This part joins a robot's narrow lower body to the wide 16-sided drum above it. From the robot's centre (x forward, y left): the body has M4 threads at x = ±30 and ±90, y = ±117.5, and at x = 82.4, y = 0 and ±85; its side walls stand at y = ±129, and the front of its cross wall at x = 93.9. The drum's walls, 380 mm across flats, stand on top, with M4 threads on a 182.5 mm radius every 45° from 22.5°. Doors slide 0.5 mm below. On top go M3 posts: a 120 mm square turned by 11.25°, a 60 x 94 mm rectangle centred at x = -114, and four at x = ±70.6, y = ±105.6. Two upright bars, 3 x 25 mm, end in it at x = -142, y = ±85.5, each pushing back with 300 N in a crash. Leads rise at three places: x = 143, y = ±28, and x = 56, y = -84. 200 N may press on one side of the drum. 100 a year.

The drum overhangs the body by 61 mm at the sides, and its wall stands 60 mm out. If 200 N comes down through one facet, 75.6 mm wide, a 3 mm plate sees 200 x 60/(75.6 x 3.04²/6) = 103 MPa, just over half the yield of 5052. At 1.9 mm it would be 264 MPa, above yield. The front is worse: the drum's wall stands 95 mm ahead of the body's cross wall, and a strip one facet wide sees 200 x 95/(75.6 x 3.04²/6) = 163 MPa. That is 85% of the usual 193 MPa yield, and just over the 160 MPa that 5052-H32 is sure to have. The strip alone would have nothing to spare, but the plate beside it bends too: spread over two facets' width, the stress is 82 MPa.

The thickness also serves the wall screws. They enter from below and must be flush for the doors, and an M4 countersink is about 2.1 mm deep. The plate stays flat: the laser cuts the outline and all holes, and only the eight countersinks follow. The post holes are 4.2 mm for clinched M3 nuts. The slots for the bars have 1.5 mm of play, enough to lift and swing a bar out by hand. Three 20 mm holes take bushes for the leads, two near the front and one further back on the right.

The model, in FreeCAD:

```python
"""Drum floor."""

import math
import FreeCAD as App
import Part
from FreeCAD import Vector

SHEET = 1.9
PLATE = 3.04
CLEAR = {2: 2.1, 2.5: 2.8, 3: 3.4, 4: 4.5, 5: 5.5}
CLINCH = {3: (4.2, 6.3, 1.5), 4: (5.4, 7.9, 2)}  # shank, body, height
SUNK_HEAD = 2.24  # ISO 10642 head, in thread diameters
BODY_HALF = 129
FLOOR_SCREWS = [(x, s * (BODY_HALF - 11.5)) for s in (-1, 1) for x in (-90, -30, 30, 90)]
BATTERY = (181, 76, 167)  # 12 V 17 Ah case; it stands on end, terminals toward the door
BAY_Y = 47.5
BATTERY_X = -57
BATTERY_Y = BAY_Y + BATTERY[1] / 2
KEEPER_W = 25
KEEPER_PLAY = 1.5
KEEPER_X = BATTERY_X - (BATTERY[2] + PLATE) / 2
BULKHEAD_X = 92
BULKHEAD_FRONT = BULKHEAD_X + SHEET
BULKHEAD_SCREWS = [(BULKHEAD_FRONT - 11.5, y) for y in (-85, 0, 85)]
FACETS = 16
APOTHEM = 190
STEP = 360 / FACETS
RIM_SCREW_R = 182.5
WALLS = (13 * STEP, 5 * STEP)  # first facet of the front and of the rear half
FLOOR_BUSHES, FLOOR_BUSH_D = [(143, -28), (143, 28), (56, -84)], 20
TRAY_POST_R = 127
SONAR_BOARD_PITCH = 120
CONTROLLER_PITCH = (60, 94)
CONTROLLER_X = -114


def polar(r, angle):
    return r * math.cos(math.radians(angle)), r * math.sin(math.radians(angle))


def corners(pitch, middle=(0, 0)):
    return [(middle[0] + a * pitch[0] / 2, middle[1] + b * pitch[1] / 2) for a in (-1, 1) for b in (-1, 1)]


def holes(points, diameter):
    return [Part.makeCylinder(diameter / 2, PLATE, Vector(x, y, 0)) for x, y in points]


def slot(x, y):
    length, width = PLATE + KEEPER_PLAY, KEEPER_W + KEEPER_PLAY
    box = Part.makeBox(length, width, PLATE, Vector(x - length / 2, y - width / 2, 0))
    upright = [e for e in box.Edges if e.BoundBox.ZLength > PLATE / 2]
    return box.makeFillet(KEEPER_PLAY / 2, upright)


KEEPER_SLOTS = [(KEEPER_X, s * BATTERY_Y) for s in (-1, 1)]
WALL_SCREW_ANGLES = [first + k * STEP for first in WALLS for k in range(0, FACETS // 2, 2)]
SONAR_BOARD_POSTS = [polar(SONAR_BOARD_PITCH / math.sqrt(2), 45 + 90 * k + STEP / 2) for k in range(4)]
TRAY_POSTS = [polar(TRAY_POST_R, k * STEP) for k in (2.5, 5.5, 10.5, 13.5)]  # between the flat cables that run out to the drum's wall
FLOOR_POSTS = SONAR_BOARD_POSTS + corners(CONTROLLER_PITCH, (CONTROLLER_X, 0)) + TRAY_POSTS

corner_r = APOTHEM / math.cos(math.radians(STEP / 2))
outline = [Vector(*polar(corner_r, (k + 0.5) * STEP), 0) for k in range(FACETS)]
floor = Part.Face(Part.makePolygon(outline + outline[:1])).extrude(Vector(0, 0, PLATE))

rim_screws = [polar(RIM_SCREW_R, a) for a in WALL_SCREW_ANGLES]
floor = floor.cut(
    holes(FLOOR_SCREWS + BULKHEAD_SCREWS, CLEAR[4])
    + holes(FLOOR_BUSHES, FLOOR_BUSH_D)
    + holes(FLOOR_POSTS, CLINCH[3][0])
    + [slot(x, y) for x, y in KEEPER_SLOTS]
    + holes(rim_screws, 2 * 2.4)
)
sink_r = 2 * SUNK_HEAD
floor = floor.cut([Part.makeCone(sink_r, 0, sink_r, Vector(x, y, 0)) for x, y in rim_screws])  # flush, as door and cover slide under them

result = floor
Part.show(result)
```
